- Hangs a steel gate on the side of a truck's battery bay, so that it lifts off.
- Twelve to a truck, 3,600 a year.
- It is fixed to the gate's inner face, the datum for depth.
- An upright strip, 8 mm thick, lies right behind that face. Each hook has a notch in the strip's edge, 12 mm wide and 44 mm high, and rests on the notch's floor, the datum for height. One flank stands 1 mm from the notch's closed side; the other faces the open side, at the strip's edge.
- Raised within the notch, the hook must pass straight out through it.
- In a turn the battery can lean on a gate with 3 kN outward, and two hooks may have to take it all.
- Behind the strip, 16 mm is free.

The notch sets the height. A neck of 18 mm and a lip of 22 mm make 40 mm, so a gate lifted by 22 mm brings the whole hook into the 44 mm opening with 4 mm to spare.

The lip hangs behind the strip with 1 mm of play. Its lower 8 mm slopes back by 4 mm and leads it in when the gate is hung by eye.

I cut it by laser from 8 mm S355, 4 mm less than the notch's width. At 3,600 a year a press tool could be argued for, but these small pieces nest in the offcuts of larger plates.

Under 1.5 kN, pressing 14 mm down the lip, its 12 x 8 mm root stands at 109 MPa. The neck's full 18 mm height meets the gate, but 1 mm from the notch's closed side its weld has no room: a 4 mm fillet there would run 3 mm into the strip, and the gate would not close. So I have asked the gates' designer to place each hook 4 mm nearer to the strip's open edge. That leaves 5 mm for the fillet, and the lip still bears on 7 mm of the strip's width. The 4 mm fillets run along both flanks only, since one under the neck would hold it off the notch's floor. With 1.5 kN pulling 23 mm below the neck's middle, they stand at about 130 MPa.

CAD program (FreeCAD, mm):

```python
"""Gate hook."""

import FreeCAD as App
import Part
from FreeCAD import Vector

STRIP_T = 8
GATE_HOOK_NECK = 18
GATE_LIFT = 22
TAB_T = 8

throat, back = STRIP_T + 1, STRIP_T + 13
corners = [
    (0, 0),
    (throat, 0),
    (throat, 8 - GATE_LIFT),
    (throat + 4, -GATE_LIFT),
    (back, -GATE_LIFT),
    (back, GATE_HOOK_NECK),
    (0, GATE_HOOK_NECK),
]
points = [Vector(u, v, -TAB_T / 2) for u, v in corners]
hook = Part.Face(Part.makePolygon(points + points[:1])).extrude(Vector(0, 0, TAB_T))

rounded = Vector(back, GATE_HOOK_NECK, 0)
hook = hook.makeFillet(6, [e for e in hook.Edges if e.CenterOfMass.distanceToPoint(rounded) < 0.001])

result = hook
Part.show(result)
```
